- Job: hold a slotted light switch beside a spindle, so that three turning vanes pass through its fork.
- Datum: the spindle's axis at x = y = 0; z = 0 is the underside of the deck above.
- The deck has 3.4 holes at (-7, -61) and (-7, -52), reached from above.
- The switch stands upright, its back on the plane x = -3. Its fixing holes are at y = -44, z = -2.9 and -22.9; its ears reach from z = -0.2 to -25.6.
- The vanes sweep radius 40 at z = -13; leave them 1 mm.
- The housing's front wall begins at y = -69.5.
- The load is only the switch, 3 g, and its lead. Dry air, 5 to 40 °C.
- Quantity: 150 a year.

Nothing here asks for more than a block with four holes. It is a 28 long piece of 8 x 25 aluminium bar, sawn and drilled, and then anodised. A folded sheet angle would do the same, but would place the switch by a bend; here a flat bar face does it.

The 28 height backs the switch's ears over their whole length. The block runs from y = -66 to -41, which leaves 3.5 to the front wall. Its corner nearest the spindle, at (-3, -41), lies at radius 41.1, so the vanes pass with 1.1.

With 8 of thickness the two M3 threads for the deck screws sit in the middle, at x = -7, with 2.5 of metal on each side. They are 7 deep. The switch's two M3 threads go right through from the side, 8 away from the nearer deck screw, so the holes never meet.

CAD program (build123d, mm):

```python
"""Home bracket. Hangs from z = 0. Here x = 0 is the block's middle, which is x = -7 in the brief; y = 0 is the spindle's axis."""

from build123d import *

SHEET = 1.2
PITCH = {2: 0.4, 2.5: 0.45, 3: 0.5, 4: 0.7, 5: 0.8, 8: 1.25}
DECK_Z = 96
BELT_Z = 78
BIG_FACE = 9
SEAT_Z = BELT_Z + BIG_FACE / 2
SWITCH_HOLES = 20
SWITCH_HOLE_BACK = 9
HOME_Y, HOME_Z = -35, SEAT_Z + SHEET / 2
BRACKET_T, BRACKET_Y, BRACKET_H, BRACKET_SCREW_Y, BRACKET_THREAD = 8, (-66, -41), 28, (-61, -52), 7
UP = (0, 0, 1)
RIGHT = (1, 0, 0)
BACK = (0, 1, 0)
HANGS = (Align.CENTER, Align.CENTER, Align.MAX)


def at(x, y, z, way=UP):
    """A place whose z axis points the given way."""
    return Location(Plane((x, y, z), x_dir=BACK if way[0] else RIGHT, z_dir=way))


def drill(places, d, depth):
    with Locations(*places):
        Cylinder(d / 2, depth, align=HANGS, mode=Mode.SUBTRACT)


def tap(places, d, depth):
    """Blind threads; the tap drill goes three pitches deeper."""
    drill(places, d, depth)
    drill(places, d - PITCH[d], depth + 3 * PITCH[d])


HOME_SCREW_Z = (HOME_Z - SWITCH_HOLES / 2, HOME_Z + SWITCH_HOLES / 2)

with BuildPart() as part:
    with Locations((0, sum(BRACKET_Y) / 2)):
        Box(BRACKET_T, BRACKET_Y[1] - BRACKET_Y[0], BRACKET_H, align=HANGS)
    tap([at(0, y, 0) for y in BRACKET_SCREW_Y], 3, BRACKET_THREAD)
    drill([at(BRACKET_T / 2, HOME_Y - SWITCH_HOLE_BACK, z - DECK_Z, RIGHT) for z in HOME_SCREW_Z], 3, BRACKET_T)  # M3

result = part.part
```
